This is the outer ring of a small underwater thruster. It guides water past the propeller and joins everything to the vehicle. Stations are mm behind its front lip.

- Propeller: 76 mm across, tips between stations 17 and 22, running both ways.
- Motor carrier: four feet at top, bottom and sides, 7.5 wide, backs at radius 43.5, stations 2 to 13.6. ST2.9 countersunk screws, 13 long, enter radially at station 6.
- Tail fairing: four tongues on the diagonals, 4.6 to 5 wide, stations 22 to 43.4. Their backs lie at radius 40.5, flaring to 44.4 over the last 5 mm. They are bonded in.
- A polycarbonate ring, 3 thick, lies buried in the wall between stations 4 and 37. It is open at the top, 25 wide at its rear end and 29 at its front, and notched round the screws at the bottom and sides. No void may remain round it.
- Vehicle: four M3 screws on top, 19 between opposite ones.
- Loads: 23.2 N ahead, 17.9 N astern, 0.235 N m.
- Salt water to 3,000 m.
- Room: 110 x 110 across.
- 5,000 a year.

The duct must be smooth, solid and strong enough to hang the thruster from. I injection mould it in polycarbonate round the ring, which is the same plastic and fuses to it. That leaves about 2 mm to fill on each face of the ring. Behind the ring the plastic is about 5 mm thick, and on each side of the pad's front, where the ring is open, about 6 mm. Those spots set last and can shrink into voids, and the 2 mm layers set too soon to feed them. So the mould needs a gate into the thick plastic behind the ring and one on each side of the pad's front, and these must stay open and the press hold its pressure until those spots have set. The first ducts must be sawn through there to look for voids before the mould is passed.

The throat is 78.4 mm across, 1.2 mm clear of the blade tips. From there the bore opens both ways, to a rounded lip in front and a flared outlet behind, so the mould's halves can part at the throat.

Foot pockets open forwards and tongue slots open rearwards, with at least 0.1 mm of play per side. Flat seats let the countersunk heads lie flush.

The mounting pad is cored out between five 9 mm bosses to avoid thick plastic. Four of them have 4 mm holes, 6.5 mm deep, for brass M3 inserts. The pad's face is 49.4 mm from the axis, so at worst one insert holds 23.2 × 49.4 / 19 = 60 N.

The model, in CadQuery:

```python
"""Duct."""

import math
import cadquery as cq

DRAFT = 0.7
TAPER = math.tan(math.radians(DRAFT))
PLAY = 0.1  # on each side of a moulded fit; it is also the bond line of the tail cone
QUARTERS = (0, 90, 180, 270)
INSERT_D = 4
DUCT_L = 44
THROAT_R, THROAT_Y = 39.2, 22
LIP_R, LIP_Y, SEAM = 48.3, 2.1, 0.1  # the widest line of the lip; a fine step marks the mould's seam there and round the throat
DUCT_FOIL = [  # radius, station, corner radius
    (45.2, 0, 2.2), (LIP_R, 0, 2), (LIP_R, LIP_Y, 0), (LIP_R - SEAM, LIP_Y, 0), (48, 6.3, 4), (46.6, 13.3, 6), (46.2, DUCT_L, 1),
    (44.2, DUCT_L, 1), (39.4, 37.5, 17), (THROAT_R, THROAT_Y, 0), (THROAT_R + SEAM, THROAT_Y, 0), (39.5, 6.5, 18)]
SEAT_R, SEAT_W, SEAT_END_Y = LIP_R, 11, 14  # flat seats of the duct screws
SEAT_ANGLES = (0, 180, 270)
SEAT_ROOT_R, SEAT_FLARE = 45.5, 1
SCREW_Y = 6
TAPPER_HEAD = 5.5
TAPPER_CLEAR = 3.2
INLAY_FOIL = [(44.3, 4, 0.5), (45.8, 4, 0.5), (45.7, 6.5, 4), (44.6, 13.3, 6), (44.2, 37, 0.5), (42.2, 37, 0.5), (41.6, 32, 8), (41.4, THROAT_Y, 0), (41.7, 8.5, 8)]
INLAY_END_Y = INLAY_FOIL[4][1]
INLAY_GAP, INLAY_NOTCH, INLAY_RIB = 25.4, 5.5, 3  # it is open under the pad and round the screws, and ribs back the tongues' slots
SHUT_OFF = math.tan(math.radians(3))  # the lean of those openings' sides, where the mould's halves shut on each other
PAD_TOP, PAD_ROOT, PAD_HOLE = 49.4, 39.5, 6.5
PAD_FLOOR = [(0, 0), (46, 0), (42.4, 9), (42.4, 34), (45, DUCT_L), (0, DUCT_L)]  # radius, station; the pockets' floor follows the bore
PAD_Y, PAD_R, PAD_FRONT_Y, PAD_BLEND = 27, 14.8, 2.3, 2
PAD_RIM, PAD_RIB, PAD_BOSS, PAD_POCKET_CORNER, PAD_DRAFT = 2.2, 1.8, 9, 0.6, 2
PAD_EDGE, PAD_POCKET_EDGE = 0.7, 0.4
PAD_SEAM, PAD_SEAM_W = [(26, 2.5), (26, 18), (19.5, 42)], 0.3  # x, station: the line that the pad's slide leaves on each side
MOUNT_SPACING = 19
MOUNT_HOLES = [(MOUNT_SPACING / 2 * math.cos(math.radians(a)), PAD_Y + MOUNT_SPACING / 2 * math.sin(math.radians(a))) for a in QUARTERS]
FOOT_R = 43.5
FOOT_W = 7.5
FOOT_Y = 2
FOOT_END_Y = 13.6
FOOT_WALL = 1.6  # of the duct, round a foot's pocket
TAIL_SHOULDER_Y = 38
STRUT_ANGLES = (45, 135, 225, 315)
TONGUE_W, TONGUE_T, TONGUE_END_Y, TONGUE_END_R = 4.6, 1.3, 43.4, 44.4
EDGE = 0.3  # lead-in chamfers


def polar(r, angle, y):
    return cq.Vector(r * math.cos(math.radians(angle)), y, r * math.sin(math.radians(angle)))


def radial(angle, r, y=0):
    """The plane that faces outward at an angle and a radius; its x runs aft."""
    return cq.Plane(origin=polar(r, angle, y), xDir=(0, 1, 0), normal=polar(1, angle, 0))


def outline(corners):
    """A polygon from (x, y) or (x, y, corner radius)."""
    face = cq.Face.makeFromWires(cq.Wire.makePolygon([cq.Vector(c[0], c[1], 0) for c in corners], close=True))
    for x, y, *radius in corners:
        if any(radius):
            corner = cq.selectors.NearestToPointSelector((x, y, 0)).filter(face.Vertices())
            face = face.fillet2D(radius[0], corner)
    return cq.Workplane(obj=face)


def wedge(angle, rows):
    """A foot, a tongue or a pocket for one, from rows of station, inner radius, outer radius and width."""
    sections = [
        cq.Workplane("XZ", origin=(0, y, 0))
        .transformed(rotate=(0, 0, angle))
        .center((inner + outer) / 2, 0)
        .rect(outer - inner, width)
        .val()
        for y, inner, outer, width in rows
    ]
    return cq.Solid.makeLoft(sections, True)


def foot_r(y):
    return FOOT_R - (y - FOOT_Y) * TAPER


def foot_w(y):
    return FOOT_W - 2 * (y - FOOT_Y) * TAPER


def tongue_r(y):
    return THROAT_R + TONGUE_T + (y - THROAT_Y) * TAPER


def tongue_w(y):
    return TONGUE_W + 2 * (y - THROAT_Y) * TAPER


def duct_pockets():
    """Pockets for the feet, open to the front, and slots for the tail cone's tongues, open to the rear."""
    backs = ((THROAT_Y, tongue_r(THROAT_Y)), (TAIL_SHOULDER_Y, tongue_r(TAIL_SHOULDER_Y)), (TONGUE_END_Y, TONGUE_END_R), (DUCT_L + 1, TONGUE_END_R + PLAY))
    pockets = cq.Workplane()
    for angle in QUARTERS:
        pockets = pockets.union(wedge(angle, [(y, THROAT_R - 1, foot_r(y) + PLAY, foot_w(y) + 2 * PLAY) for y in (0, FOOT_END_Y)]))
    for angle in STRUT_ANGLES:
        pockets = pockets.union(wedge(angle, [(y, THROAT_R - 1, r + PLAY, tongue_w(y) + 2 * PLAY) for y, r in backs]))
    return pockets


def pad_outline(inset):
    """The mounting pad in plan, round at both ends."""
    r = PAD_R - inset
    return (
        cq.Workplane()
        .moveTo(r, PAD_Y)
        .threePointArc((0, PAD_Y + r), (-r, PAD_Y))
        .lineTo(-r, PAD_FRONT_Y + PAD_R)
        .threePointArc((0, PAD_FRONT_Y + inset), (r, PAD_FRONT_Y + PAD_R))
        .close()
        .val()
    )


def pad_pockets(z):
    """The front and the rear pocket on one side of the pad, at a height: they leave a rim, five bosses and a cross of ribs."""
    lean = (PAD_TOP - z) * math.tan(math.radians(PAD_DRAFT))
    bosses = [cq.Location((0, SCREW_Y, 0), (0, 0, 1), 90)]
    bosses += [cq.Location((x, y, 0), (0, 0, 1), a) for (x, y), a in zip(MOUNT_HOLES, QUARTERS)]
    pockets = (
        cq.Sketch()
        .face(pad_outline(PAD_RIM + lean))
        .push(bosses)
        .circle(PAD_BOSS / 2 + lean, mode="s")
        .reset()
        .push([(0, PAD_Y)])
        .rect(2 * PAD_R, PAD_RIB + 2 * lean, mode="s")
        .reset()
        .push([(PAD_RIB / 2 + lean - PAD_R, DUCT_L / 2)])
        .rect(2 * PAD_R, DUCT_L, mode="s")
        .reset()
    )
    wires = []
    for face in sorted(pockets, key=lambda f: f.Center().y):
        corners = [v for v in face.Vertices() if not math.isclose(v.Y, PAD_FRONT_Y + PAD_R, abs_tol=1e-6)]
        wires.append(face.fillet2D(PAD_POCKET_CORNER - lean, corners).outerWire().translate(cq.Vector(0, 0, z)))
    return wires


def round_foot(angle):
    """The wall that stays round a foot's pocket."""
    return wedge(angle, [(y, THROAT_R - 3, FOOT_R + FOOT_WALL, foot_w(y) + 2 * FOOT_WALL) for y in (0, FOOT_END_Y + FOOT_WALL)])


def screw_heads():
    """Where the heads of the four duct screws lie."""
    return [radial(a, SEAT_R if a in SEAT_ANGLES else PAD_TOP, SCREW_Y) for a in QUARTERS]


def pad_body():
    sections = [
        pad_outline((z - PAD_TOP) * math.tan(math.radians(PAD_DRAFT))).translate(cq.Vector(0, 0, z))
        for z in (PAD_ROOT, PAD_TOP)
    ]
    core = cq.Workplane("XZ", origin=(0, DUCT_L, 0)).circle(SEAT_ROOT_R).extrude(DUCT_L)
    return cq.Workplane(obj=cq.Solid.makeLoft(sections)).edges(">Z").fillet(PAD_EDGE).cut(core)


def pad_coring():
    coring = cq.Workplane()
    for floor, mouth in zip(pad_pockets(PAD_ROOT), pad_pockets(PAD_TOP)):
        coring = coring.union(cq.Solid.makeLoft([floor, mouth]))
    return (
        coring.mirror("YZ", union=True)
        .cut(outline(PAD_FLOOR).revolve(360, (0, 0, 0), (0, 1, 0)))
        .cut(round_foot(90))
    )


def pad_seams():
    lines = outline([*[(x + PAD_SEAM_W, y) for x, y in PAD_SEAM], *PAD_SEAM[::-1]]).extrude(PAD_TOP).mirror("YZ", union=True)
    return (
        outline([(r + SEAM, y, corner) for r, y, corner in DUCT_FOIL])
        .revolve(360, (0, 0, 0), (0, 1, 0))
        .intersect(lines)
    )


def screw_seat():
    """A flat boss for a duct screw, which runs out at the lip; x runs aft and z outward."""
    sections = []
    for r, flare in ((SEAT_ROOT_R, SEAT_FLARE), (SEAT_R, 0)):
        front, rear, side = LIP_Y - flare, SEAT_END_Y + flare, SEAT_W / 2 + flare
        plan = outline([(front, -side), (rear, -side, 1 + flare), (rear, side, 1 + flare), (front, side)])
        sections.append(plan.val().outerWire().translate(cq.Vector(0, 0, r)))
    return cq.Workplane(obj=cq.Solid.makeLoft(sections)).edges(">Z").fillet(0.6)


def inlay_gaps():
    """Where the inlay is open: under the pad, and round the three other duct screws."""
    gaps = cq.Workplane(obj=wedge(90, [(y, THROAT_R - 3, SEAT_R, INLAY_GAP + 2 * (INLAY_END_Y - y) * SHUT_OFF) for y in (0, DUCT_L)]))
    for angle in SEAT_ANGLES:
        gaps = gaps.union(wedge(angle, [(y, THROAT_R - 3, SEAT_R, INLAY_NOTCH + 2 * (SCREW_Y - y) * SHUT_OFF) for y in (0, SCREW_Y + INLAY_NOTCH / 2)]))
    return gaps


def inlay_blank():
    blank = outline(INLAY_FOIL).revolve(360, (0, 0, 0), (0, 1, 0))
    for angle in STRUT_ANGLES:
        blank = blank.union(wedge(angle, [(y, THROAT_R + TONGUE_T / 2, FOOT_R, INLAY_RIB - 2 * (y - THROAT_Y) * TAPER) for y in (THROAT_Y, INLAY_END_Y - 1)]))
    return blank.cut(inlay_gaps())


def whole_duct():
    """The duct together with its inlay."""
    # the line where the pad's side meets the duct
    pad_foot = cq.selectors.BoxSelector((-PAD_R - 1, 0, PAD_ROOT), (PAD_R + 1, DUCT_L, PAD_TOP - 1), boundingbox=True)
    duct = (
        outline(DUCT_FOIL)
        .revolve(360, (0, 0, 0), (0, 1, 0))
        .union(pad_body())
        .edges(pad_foot)
        .fillet(PAD_BLEND)
        .cut(pad_coring())
    )
    pad_face = duct.faces(">Z").val()
    duct = duct.newObject([e for w in pad_face.innerWires() for e in w.Edges()]).fillet(PAD_POCKET_EDGE)
    duct = duct.union(pad_seams())
    seat = screw_seat().val()
    for angle in SEAT_ANGLES:
        duct = duct.union(cq.Workplane(obj=seat.moved(cq.Location(radial(angle, 0)))))
    duct = duct.cut(duct_pockets())
    for head in screw_heads():
        duct = duct.copyWorkplane(cq.Workplane(head)).pushPoints([(0, 0)]).cskHole(TAPPER_CLEAR, TAPPER_HEAD, 90, depth=7)
    return (
        duct.copyWorkplane(cq.Workplane("XY", origin=(0, 0, PAD_TOP)))
        .pushPoints(MOUNT_HOLES)
        .cskHole(INSERT_D, INSERT_D + 2 * EDGE, 90, depth=PAD_HOLE)
    )


result = whole_duct().cut(inlay_blank())
```
